Fourteen of these hold the upper and lower frames of a quadcopter's cage 25 mm apart, so the yearly need is 5,600. M2 screws enter from both ends, by 3 to 5.5 mm. The nearest ones stand 48.5 mm from the axis of a 90 mm propeller, and at least 1.5 mm must stay free between blade tip and post. At worst a single post takes the whole bending moment of a motor's thrust, 6.5 N at 48.5 mm, at its end.

Blade clearance limits the thickness: 48.5 - 45 - 1.5 leaves a radius of 2 mm at most. A 3.5 mm post keeps 1.75 mm free and still has a 0.75 mm wall round an M2 thread.

The threaded end is the weakest section. Its modulus is π/32 × (3.5⁴ - 2⁴) / 3.5 = 3.8 mm³, so the full 315 N·mm gives 84 MPa. Aluminium 6061-T6 yields at about 240 MPa, and steel would weigh nearly three times as much for strength that isn't needed.

It is turned from bar, faced to 25 mm and tapped at both ends. The threads are 6.4 mm deep, so the longest screw, at 5.5 mm, clamps before it bottoms. The drill goes to 7.5 mm for the tap's lead and leaves 10 mm solid in the middle. Both ends have 0.2 mm chamfers, so that no burr holds the frames apart.

The part in CadQuery (millimetres):

```python
"""Post."""

import cadquery as cq

POST_L = 25
M2 = 2
M2_PITCH = 0.4
POST_D, POST_CHAMFER = 3.5, 0.2
POST_THREAD, POST_DRILL = 6.4, 7.5
length = POST_L

bar = (
    cq.Workplane("XY")
    .circle(POST_D / 2)
    .extrude(length)
    .edges("%CIRCLE")
    .chamfer(POST_CHAMFER)
)

thread = cq.Workplane("XY").circle(M2 / 2).extrude(POST_THREAD)
drill = cq.Workplane("XY").circle((M2 - M2_PITCH) / 2).extrude(POST_DRILL)
bar = bar.cut(thread).cut(drill)
bar = bar.cut(thread.translate((0, 0, length - POST_THREAD)))
bar = bar.cut(drill.translate((0, 0, length - POST_DRILL)))

result = bar
```
